A hydraulic rock drill of about 92 kg rides on a welded carriage, and this part is the face it is bolted to. Its feet are 25 mm thick and 200 mm wide, with four 17.5 mm holes at ±78 mm from the centreline and 450 mm apart lengthwise, and are reached only from above; below, two upright walls, 10 mm thick, 590 mm long and 220 mm apart over their outsides, carry the part, with chain fittings between them. A 10 mm cross rib, 10 mm in from each end of the walls, is welded to the part too, and leaves only a low opening for the chain. The drill pushes with 15 kN along an axis 95 mm above the face, twists with 500 N m and hammers at 60 Hz, in water and grit. Output is 40 rigs a year.

Screws can only be turned from above, and nobody can hold a nut between the walls below, so the plate itself has to hold the threads. This sets its thickness: 20 mm of S355 gives an M16 screw 20 mm of thread, and a 45 mm screw through the 25 mm foot ends flush underneath.

The steady loads are small. The feed's 15 kN × 95 mm is 1.4 kN m, or 3.2 kN on a pair of screws 450 mm apart, and the twist adds 500 / 0.156 = 3.2 kN on a pair. The hammering is what loosens joints, so the screws need a high preload, and the threads need a thick plate to bear it.

The plate is 240 × 610 mm, 10 mm beyond the walls on every side, which leaves a ledge for an outside fillet weld. The threads keep 14 mm from the walls' inner faces. The outline is laser-cut; the threads are tapped afterwards.

CAD program (CadQuery, mm):

```python
"""Carriage top. The drill stands on the face at z = 20. y runs along the feed, -y toward the rock, from an origin 250 mm behind the plate."""

import cadquery as cq

HEAVY = 20
CARRIAGE_Y = (-860, -250)
CARRIAGE_X = 100
DRILL_BOLTS = [(x, y) for x in (-78, 78) for y in (-780, -330)]

plate = (
    cq.Workplane("XY", origin=(0, sum(CARRIAGE_Y) / 2, 0))
    .rect(2 * (CARRIAGE_X + 20), CARRIAGE_Y[1] - CARRIAGE_Y[0])
    .extrude(HEAVY)
    .edges("|Z")
    .fillet(8)
)
bolt_holes = cq.Workplane("XY").pushPoints(DRILL_BOLTS).circle(8).extrude(HEAVY)  # M16

result = plate.cut(bolt_holes)
```
